- Joins a robot's upper body to its single column, and is the floor under its ticket printer.
- Datum: the column's axis, x to the side, y to the back.
- Below: the end of a 40 × 40 mm column, with M6 threads at x and y ±14.
- Above: the feet of the chest frame, with M5 screws at x ±72, y ±20; and the printer's M3 screws at x ±45, y −48.
- The skirt hangs from blocks under the plate, with 2.9 mm screws at x ±62, y −47 and x ±40, y 49.
- Inside the skirt there is room 240 mm wide, from y −74 to 65.
- Six leads of 3 to 6 mm rise close behind the column.
- A press on the chest screen brings 10 N m, fore and aft.
- Dry indoor use; 120 a year.

Everything here lies in one plane, so a flat plate does the job: 4 mm S235, laser cut and zinc plated, with the small holes drilled. Steel also takes the printer's M3 threads directly, without nuts underneath.

The 10 N m come in at the chest's feet and leave at the column, so they twist the plate between the two. Each side carries half, through the 95 mm of plate ahead of the cable slot: 5000 / (95 × 4² / 3) = about 10 MPa. That is far below what the steel bears.

The outline follows the skirt's inside with 2.5 mm to spare, because a formed cover varies. The leads share one slot, 84 × 15 mm, centred 31 mm behind the axis. It starts 3.5 mm behind the column, so the leads run straight up. The screws have clearance holes of 6.6, 5.5 and 3.4 mm.

CAD program (OpenSCAD, mm):

```openscad
// Waist plate.

$fn = 96;

PLATE = 4;
FORMED_WALL = 3;
PLAY = 2.5;
DRAFT = 2;
CLEAR = [[2.9, 3.4], [5, 5.5], [6, 6.6]];  // ISO 273, medium

// the skirt's skin at the height of the waist
SKIRT_MID = -12;
SKIRT_HALF = 123;
SKIRT_FRONT = -76.978;
SKIRT_BACK = 68;
SKIRT_FULL = 2.05;

COLUMN_BOLTS = quad(14, 14);
WAIST_SCREWS = concat(pair(62, -47), pair(40, 49));
PRINTER_EARS = pair(45, -48);
WAIST_DUCT = [31, 84, 15];  // y, length, width
FOOT_BOLTS = quad(72, 20);

ARC_STEPS = 24;
eps = 0.1;

function pair(x, y) = [[-x, y], [x, y]];
function quad(x, y) = [for (i = [-1, 1], k = [-1, 1]) [i * x, k * y]];

// Thirteen points at even steps round the front or back, from +x to -x.
// The curve leans in from the widest line by the draft.
function half_section(half, end, mid, n, draft) =
    let (
        deep = end - mid,
        lean = tan(draft) * abs(deep),
        fine = [for (k = [0:200])
            let (
                a = 0.9 * k,
                c = sign(cos(a)) * pow(abs(cos(a)), 2 / n),
                s = pow(abs(sin(a)), 2 / n)
            )
            [(half - lean * s) * c, mid + deep * s]],
        run = [for (i = 0, s = 0; i <= 200;
                    s = s + (i < 200 ? norm(fine[i + 1] - fine[i]) : 0), i = i + 1) s],
        xs = [for (i = [0:200]) [run[i], fine[i][0]]],
        ys = [for (i = [0:200]) [run[i], fine[i][1]]]
    )
    [for (k = [0:12]) let (s = run[200] * k / 12) [lookup(s, xs), lookup(s, ys)]];

// Points on the arc from a through b to c, without c itself.
function arc(a, b, c) =
    let (
        u = b - a,
        v = c - a,
        m = a + [v[1] * (u * u) - u[1] * (v * v), u[0] * (v * v) - v[0] * (u * u)] / (2 * cross(u, v)),
        r = a - m,
        sweep = atan2(cross(r, c - m), r * (c - m))
    )
    [for (j = [0:ARC_STEPS - 1])
        let (t = sweep * j / ARC_STEPS)
        m + [r[0] * cos(t) - r[1] * sin(t), r[0] * sin(t) + r[1] * cos(t)]];

// The outline of a plate that fits inside the skirt.
module former_outline(play) {
    wall = FORMED_WALL + play;
    half = SKIRT_HALF - wall;
    front = half_section(half, SKIRT_FRONT + wall, SKIRT_MID, SKIRT_FULL, DRAFT);
    back = half_section(half, SKIRT_BACK - wall, SKIRT_MID, SKIRT_FULL, DRAFT);
    points = concat(front, [for (k = [11:-1:0]) back[k]]);
    polygon([for (k = [0:2:22]) each arc(points[k], points[k + 1], points[k + 2])]);
}

// Round holes through the plate.
module holes(points, d) {
    for (p = points)
        translate([p[0], p[1], -eps])
            cylinder(d = d, h = PLATE + 2 * eps);
}

module slot(length, width) {
    hull()
        holes(pair((length - width) / 2, 0), width);
}

difference() {
    linear_extrude(PLATE)
        former_outline(PLAY);
    translate([0, WAIST_DUCT[0], 0])
        slot(WAIST_DUCT[1], WAIST_DUCT[2]);
    holes(COLUMN_BOLTS, lookup(6, CLEAR));
    holes(FOOT_BOLTS, lookup(5, CLEAR));
    holes(WAIST_SCREWS, lookup(2.9, CLEAR));
    holes(PRINTER_EARS, 3);
}
```
